A lever on each side keeps a pallet in a fork. Datum: the pivot axis. The pallet's centre is 74.5 mm ahead and 73.5 mm inward; its R8 rib has its crest 69.6 mm from that centre, in a groove whose floor is at 67 mm.

The lever lies in a slot 7 mm high: floor 7 mm inward, round front end 86.5 mm ahead, mouth 15 mm outward. It turns on two bushes, 10.04 mm across, with 0.5 mm flanges. A domed 6 mm rod pushes outward 36 mm behind the pivot; shut, its end is 3.5 mm inward. A 73 N spring pushes outward 16.5 mm ahead.

The pair must hold 400 N of pull towards the front, with no play. Opened by 5 degrees, it must clear a rim of 71.2 mm radius. The rod's lock takes up only about 0.1 mm. Oily surroundings. 400 a year.

A vee with flanks at 30 degrees takes the rib. Each lever holds 200 N, so its flank sees 200 / sin 30° = 400 N, which turns it with 28 N m. The worst section is across the 10 mm bore, at about 270 MPa. I choose 42CrMo4 at 48 HRC, which also resists wear at rib and rod.

The vee stands 0.2 mm further inward than the rib allows, so a seated rib springs the lever and leaves no play. With a lock range of only 0.1 mm, distortion from hardening matters; vee, pad and tail face are ground from the bore afterwards.

The pad lies on the slot's floor when shut without a pallet, and the tail's rounded end meets it at 5 degrees, so no separate stops are needed. Thickness is 5.8 mm, for 0.2 mm of play with both flanges. The flat outline is milled from bar, and the same part turned over fits the opposite side.

The part in CadQuery (millimetres):

```python
"""Finger."""

from math import cos, radians, sin, tan
import cadquery as cq

small_lead = 0.3
rib_r, rib_crest_r = 8, 69.6  # an index rib stands in that groove at each quarter turn; two of them meet the vees
slot_h = 7
slot_floor = 66.5
pivot_x, pivot_y = 74.5, 73.5  # from the pallet's centre; the fork's two pivot bores keep their distance within 0.02
bush_d = 10
bush_flange_t = 0.5
finger_play = 0.2
finger_t = slot_h - 2 * bush_flange_t - finger_play
swing = radians(5)  # from shut to the tail's stop
rib_lift = 0.2  # a seated rib springs the shut finger so far outward
vee_angle, vee_r = 30, 3  # the vee that takes the pallet's index rib
nose_x, nose_r, nose_angle, hump_r = -8.4, 2, 70, 12
finger_front_x = -9.8
finger_tip_y, finger_back_y, finger_knee_x = 75.5, 82, 4  # the back of the finger
pad_end_x, hub_relief = 63, 0.4  # the pad that lies on the slot's floor
tail_root, tail_l, tail_w, finger_corner_r = 20, 40, 6, 2
vee_y = rib_crest_r - rib_r + rib_r / cos(radians(vee_angle)) - rib_lift
floor_gap = pivot_y - slot_floor
hub_r = floor_gap - hub_relief
tail_end = cq.Vector(
    tail_l * cos(swing) - (finger_corner_r - floor_gap) * sin(swing) + finger_corner_r,
    tail_l * sin(swing) + (finger_corner_r - floor_gap) * cos(swing) - finger_corner_r,
)


def finger_outline(root_r=vee_r, stock=0.0):
    """The right finger about its pivot; turned over, it is the left one. Stock stands on vee, pad and tail face."""
    def at(x, y):
        return x - pivot_x, y - pivot_y

    flank = tan(radians(vee_angle))
    apex_y, pad_y, face_y = vee_y - stock / cos(radians(vee_angle)), slot_floor - stock, tail_end.y - stock
    nose_y = apex_y + nose_x * flank
    nose, vee, hump = at(nose_x, nose_y), at(0, apex_y), at((apex_y - pad_y) / flank, pad_y)
    brow = at(finger_front_x, nose_y + (nose_x - finger_front_x) * tan(radians(nose_angle)))
    tip, knee, back = at(finger_front_x, finger_tip_y), at(finger_knee_x, finger_back_y), at(pivot_x + hub_r, finger_back_y)
    root, heel, tail_top = (tail_root, face_y), (tail_end.x, face_y), (tail_end.x, tail_end.y + tail_w)
    hub = (0, -hub_r)
    plan = cq.Sketch().polygon(
        [hub, root, heel, tail_top, back, knee, tip, brow, nose, vee, hump, at(pad_end_x, pad_y), hub]
    )
    for corner, radius in ((nose, nose_r), (vee, root_r), (hump, hump_r), (brow, finger_corner_r), (tip, finger_corner_r),
                           (root, hump_r), (heel, finger_corner_r), (tail_top, finger_corner_r), (knee, hump_r), (back, hump_r)):
        plan = plan.reset().vertices(cq.selectors.NearestToPointSelector((*corner, 0))).fillet(radius)
    return plan.reset()


finger = (
    cq.Workplane("XY")
    .placeSketch(finger_outline())
    .extrude(finger_t / 2, both=True)
    .faces(">Z")
    .workplane(origin=(0, 0, 0))
    .hole(bush_d)
    .edges("%CIRCLE")
    .filter(lambda e: abs(e.radius() - bush_d / 2) < 1e-4)
    .chamfer(small_lead)
)

result = finger
```
